- Lower half of the gearbox that turns a robot vacuum's left side brush at 150 rpm.
- Datum: brush axis; x rearward, y toward the robot's middle, z above the floor.
- Gear shafts at (-11.9, 8.3) and (-11.9, 21.3), on pins 2 x 12 that start at z = 21.6. Gear tip radius 10.4; lowest gear faces at z = 24.0 and 26.8.
- Output gear on the brush axis: tip radius 11.9, underside z = 23.7, with a shaft 7.9 across going down.
- Motor at (-5.8, 32.8), on the lid above; its two screw heads, 5 across and 17 apart, hang into this case.
- Lid's underside: z = 32.6.
- Felt washer on the output shaft, 15 across, between z = 15.5 and 17.
- Chassis below: surface at z = 19.5, climbing to 21.5 at 11 from the brush axis on the outer front side, with a hole 12.4 across that ends at z = 17. Screw posts end at z = 30.5, at (-14.5, -11), (14, 13.2) and (10, 43).
- Stall torque 0.15 N m; hair and damp from below.
- 100,000 a year.

At stall the last gear pushes with 0.15 / 0.0115 = 13 N, which a PC-ABS moulding bears with 1.7 mm walls. The outline is four joined circles, one round each shaft, with about 0.6 of air outside the gear tips. The motor's circle is sized by its screw heads.

The output shaft runs in the case itself. A tube 12 across passes down through the chassis to z = 17, so the bore is 6.6 long, steadies the brush against side knocks, and fills the hole against dirt but for 0.2 all round. The felt washer covers that gap and the one round the shaft.

Pins press into 1.98 seats, on bosses that stop 0.2 under each gear. The lower gear leaves only 2.2 of seat, so I count on the lid to hold that pin's upper end. Small bosses under the floor give both seats a bottom. Three ears rest on the chassis posts, and a screw through the lid and each ear closes the box and mounts it.

CAD program (CadQuery, mm):

```python
"""Left brush case."""

import math
import cadquery as cq

DRAFT = 0.6
CASE_DRAFT = 0.8
SMALL_CORNER = 0.8
CLEAR = 2.9
PINION_TEETH = 12
GEAR_PLAY = 0.2
PIN_GRIP = 1.98
RECESS_Z = 17
BRUSH_STAGES = [(0.5, 40), (0.5, 40), (0.5, 46)]  # 42.6 to 1
BRUSH_WAYS = (215, 270, 298)  # from shaft to shaft, spindle first
BRUSH_LOBES, CASE_WALL = (13.3, 12.8, 12.8, 14.3), 1.7
CASE_Z = 21.8
CASE_FLOOR = 23.4
CASE_SPLIT = 32.6
CASE_EAR = 30.5
CASE_EARS = [(-14.5, 11), (14, -13.2), (10, -43)]
BRUSH_LAYERS = [(29.8, 32.3), (27, 29.5), (23.7, 26.7)]
BRUSH_PINION_L = 3
BRUSH_PIN_Z = 21.6
SPINDLE_D = 8


def polar(r, angle, at=(0, 0)):
    return (at[0] + r * math.cos(math.radians(angle)), at[1] + r * math.sin(math.radians(angle)))


def lean(height, draft=DRAFT):
    return abs(height) * math.tan(math.radians(draft))


def brush_shafts():
    """Motor, two compound gears and spindle of the right drive, about the spindle."""
    shafts = [(0, 0)]
    for (module, teeth), way in zip(BRUSH_STAGES[::-1], BRUSH_WAYS):
        shafts = [polar(module * (PINION_TEETH + teeth) / 2, way, shafts[0]), *shafts]
    return shafts


BRUSH_SHAFTS = brush_shafts()


def revolved(profile, at=(0, 0)):
    """A closed profile of (radius, z) turned about an upright axis."""
    solid = cq.Workplane("XZ").polyline(profile).close().revolve(360, (0, 0), (0, 1))
    return solid.translate((at[0], at[1], 0))


def taper(d0, z0, d1, z1, at=(0, 0)):
    return revolved([(0, z0), (d0 / 2, z0), (d1 / 2, z1), (0, z1)], at)


def post(at, d, root, top):
    """Drafted post, d across at its free end."""
    return taper(d + 2 * lean(top - root), root, d, top, at)


def seat(at, d, mouth, bottom, lead=0.3):
    """Straight hole with a lead-in."""
    way = math.copysign(lead, bottom - mouth)
    return revolved([(0, mouth), (d / 2 + lead, mouth), (d / 2, mouth + way), (d / 2, bottom), (0, bottom)], at)


def case_lobes(grow, z):
    """The joined lobes, from the split to z, each with its seam hidden in its neighbour."""
    ways = (BRUSH_WAYS[-1] + 180, *BRUSH_WAYS[::-1])
    body = cq.Workplane("XY")
    for r, at, way in zip(BRUSH_LOBES, BRUSH_SHAFTS, ways):
        d = 2 * (r + grow)
        lobe = taper(d, CASE_SPLIT, d - 2 * lean(CASE_SPLIT - z, CASE_DRAFT), z)
        body = body.union(lobe.rotate((0, 0, 0), (0, 0, 1), way).translate((at[0], at[1], 0)))
    return body


def case_ear(ear, width=6.4):
    """A drafted slot from the nearest shaft to the ear."""
    x, y = min(BRUSH_SHAFTS, key=lambda at: math.dist(at, ear))
    return (
        cq.Workplane("XY", origin=((x + ear[0]) / 2, (y + ear[1]) / 2, CASE_SPLIT))
        .slot2D(math.dist((x, y), ear) + width, width, math.degrees(math.atan2(ear[1] - y, ear[0] - x)))
        .extrude(CASE_EAR - CASE_SPLIT, taper=CASE_DRAFT)
    )


def make_right_brush_case():
    _, first, second, spindle = BRUSH_SHAFTS
    room = (
        case_lobes(-CASE_WALL, CASE_FLOOR)
        .edges("not(<Z or >Z)").fillet(SMALL_CORNER)
        .faces("<Z").edges().fillet(SMALL_CORNER)
    )
    case = case_lobes(0, CASE_Z)
    for ear in CASE_EARS:
        case = case.union(case_ear(ear))
    case = (
        case.cut(room)
        .union(post(spindle, SPINDLE_D + 4, CASE_Z + 1, RECESS_Z))
        .edges(cq.selectors.NearestToPointSelector((*spindle, CASE_Z))).fillet(SMALL_CORNER)
        .union(post(spindle, SPINDLE_D + 3, CASE_Z + 1, BRUSH_LAYERS[2][0] - 0.1))
    )
    mouth, bore = BRUSH_LAYERS[2][0], SPINDLE_D + 0.3
    case = case.cut(taper(bore, mouth, bore - 2 * lean(mouth - RECESS_Z), RECESS_Z, spindle))
    for at, (z, _) in zip((first, second), BRUSH_LAYERS):
        top = z - BRUSH_PINION_L - GEAR_PLAY
        case = (
            case.union(post(at, 4.6, CASE_Z + 1, BRUSH_PIN_Z - 1.2))
            .union(post(at, 4.2, CASE_Z + 1, top))
            .cut(seat(at, PIN_GRIP, top, BRUSH_PIN_Z))
        )
    ear_holes = (
        cq.Workplane("XY", origin=(0, 0, CASE_EAR))
        .pushPoints(CASE_EARS)
        .circle(CLEAR / 2)
        .extrude(CASE_SPLIT - CASE_EAR)
    )
    return case.cut(ear_holes)


part = make_right_brush_case()

result = part.mirror("XZ")
```
